- Four to a rover, 100 a year: the fixed pivot on which a lifting arm swings, slowly, through 35°.
- Datum: the middle of the joint, along its axis.
- Two 6 mm bracket plates, with reamed 20 mm holes, stand with their inner faces at ±52.
- Between them turns the arm's tube. It has a plain bush for a 20 mm pin at each end, whose bearing length is centred at about ±42.5.
- A 6 mm end cap with an 11 mm centre hole lies on each plate's outer face and must be held there; nothing else may stand out past the plates.
- Load: about 5 kN across the pin at each bush, with side force on the track.
- Mud, water and no greasing. The pin must come out for repair.

The lever that bends the pin is only the short distance from bush to plate, about 12.5 mm. At 5 kN that makes 62 N m, which runs on from bush to bush. The threaded holes in the ends reach into that stretch, so a 20 mm bar sees about 85 MPa there. C45 has ample strength for that. The bushes see about 15 MPa.

It is a plain cylinder, 116 mm long, so it ends flush with the plates' outer faces at ±58. There is no head, so it can be driven out from either side. An M10 thread, 20 mm deep, in each end takes the screw that holds the end cap.

Bright bar is faced, chamfered 0.5 mm and tapped, then ground centreless. Dry bushes wear fast on a rough pin, and a bar without steps can be ground in one pass. The diameter is drawn 0.05 mm under 20, for free running and easy fitting. Zinc plating keeps rust off only at first: it is soft, and mud and the bushes rub it through where the arm turns. Rust then roughens the pin. Before the pin is made, the stock must change to hard-chromed ground C45 bar, 20 f7 (19.96 to 19.98 mm), which still runs free and needs neither grinding nor zinc.

The part in CadQuery (millimetres):

```python
"""Pivot pin."""

import cadquery as cq

PLATE = 6
PITCH = {3: 0.5, 4: 0.7, 5: 0.8, 6: 1, 8: 1.25, 10: 1.5, 12: 1.75}
EDGE = 0.5  # chamfer of turned edges
TAP_DEPTH = 20
PIN_D = 20
BRACKET_IN = 52
BRACKET_OUT = BRACKET_IN + PLATE
PIVOT_PIN = (PIN_D - 0.05, -BRACKET_OUT, BRACKET_OUT)  # diameter, from, to


def tap_end(d, z, into, depth=TAP_DEPTH):
    """A blind tapped hole on the axis, from the end face at z."""
    core, floor = (d - PITCH[d]) / 2, depth + 3 * PITCH[d]
    section = [(0, 0), (d / 2 + EDGE, 0), (d / 2, EDGE), (d / 2, depth), (core, depth), (core, floor), (0, floor + 0.6 * core)]
    return (
        cq.Workplane("XZ")
        .polyline([(r, z + into * deep) for r, deep in section])
        .close()
        .revolve(360, (0, 0, 0), (0, 1, 0))
    )


pin_d, start, end = PIVOT_PIN
d = 10
depth = TAP_DEPTH

bar = (
    cq.Workplane("XY", origin=(0, 0, start))
    .circle(pin_d / 2)
    .extrude(end - start)
    .edges("%CIRCLE")
    .chamfer(EDGE)
    .cut(tap_end(d, start, 1, depth))
    .cut(tap_end(d, end, -1, depth))
)

result = bar
```
